- In a pump's three-speed switch, this contact brings the supply to a turning bridge, which passes it on to one of three taps.
- Datum: the switch's axis and the top face of its plastic base, which is 3 mm thick and can be shaped to hold the contact.
- The bridge presses a flat tip, 1.6 mm across, on the contact at the axis with 1.4 N, and turns there through 90°.
- The switch's rotor sweeps 0.1 mm above the base. The cover's rim rests on the base from 14.7 to 16.3 mm out.
- The supply lead has a push-on connector for a 2.8 × 0.8 mm tab. It comes down from above, 19.5 mm from the axis.
- The nearest tap is 2.8 mm wide, starts 8.5 mm from the axis and points 45° away from this contact.
- 1.8 A running, about 3 A if the motor stalls.
- 100,000 a year.

The lead's connector fixes the section at 2.8 × 0.8 mm, so I make the whole contact from 0.8 mm brass strip, stamped and bent. At 3 A it carries only 3 / 2.24 = 1.3 A/mm². Silver plating keeps the contact's resistance low under a force of just 1.4 N.

- **Inner end:** it runs 2 mm past the axis, so the bridge's 1.6 mm tip always rests fully on it.
- **Flat run:** it lies flush in the base, where the rotor clears it by 0.1 mm and the cover's rim holds it down.
- **Ears:** a cross-piece 5.6 mm wide and 2 mm long, centred 4 mm from the axis, is pressed into the base. It stops a pull on the lead from drawing the contact out lengthways. Its corner stays 3.0 mm from the nearest tap.
- **Tab:** bent up 19.5 mm from the axis, outside the cover, and 8 mm high. The bend's inner radius equals the thickness, so the brass doesn't crack.

CAD program (build123d, mm):

```python
"""Common contact. x counts from its inner end, so the switch's axis is at x = 2; z = 0 is the base's top face."""

from build123d import *

CONTACT_T, CONTACT_W, CONTACT_TAB, CONTACT_EAR, TAB_R = 0.8, 2.8, 8, (6, 2, 5.6), 19.5  # 2.8 x 0.8 push-on tab
COMMON_L = TAB_R + 2


def outline(*corners):
    """A face through corners (u, v), or (u, v, radius) where they are rounded."""
    with BuildSketch() as flat:
        with BuildLine():
            FilletPolyline([c[:2] for c in corners], radius=[sum(c[2:]) for c in corners], close=True)
        make_face()
    return flat.sketch


def contact_plan(reach, play=0):
    """The outline of a contact, which is pressed into the base."""
    at, length, width = CONTACT_EAR
    with BuildSketch() as plan:
        with Locations((reach / 2, 0)):
            Rectangle(reach + play, CONTACT_W + play)
        with Locations((at, 0)):
            Rectangle(length + play, width + play)
    return plan.sketch


length = COMMON_L

t, end = CONTACT_T, length + CONTACT_T / 2
with BuildPart() as contact:
    with BuildSketch(Plane.XZ):
        add(outline((0, -t), (end, -t, 2 * t), (end, CONTACT_TAB), (end - t, CONTACT_TAB), (end - t, 0, t), (0, 0)))
    extrude(amount=CONTACT_W / 2, both=True)
    extrude(contact_plan(length - 2), amount=-t)

result = contact.part
```
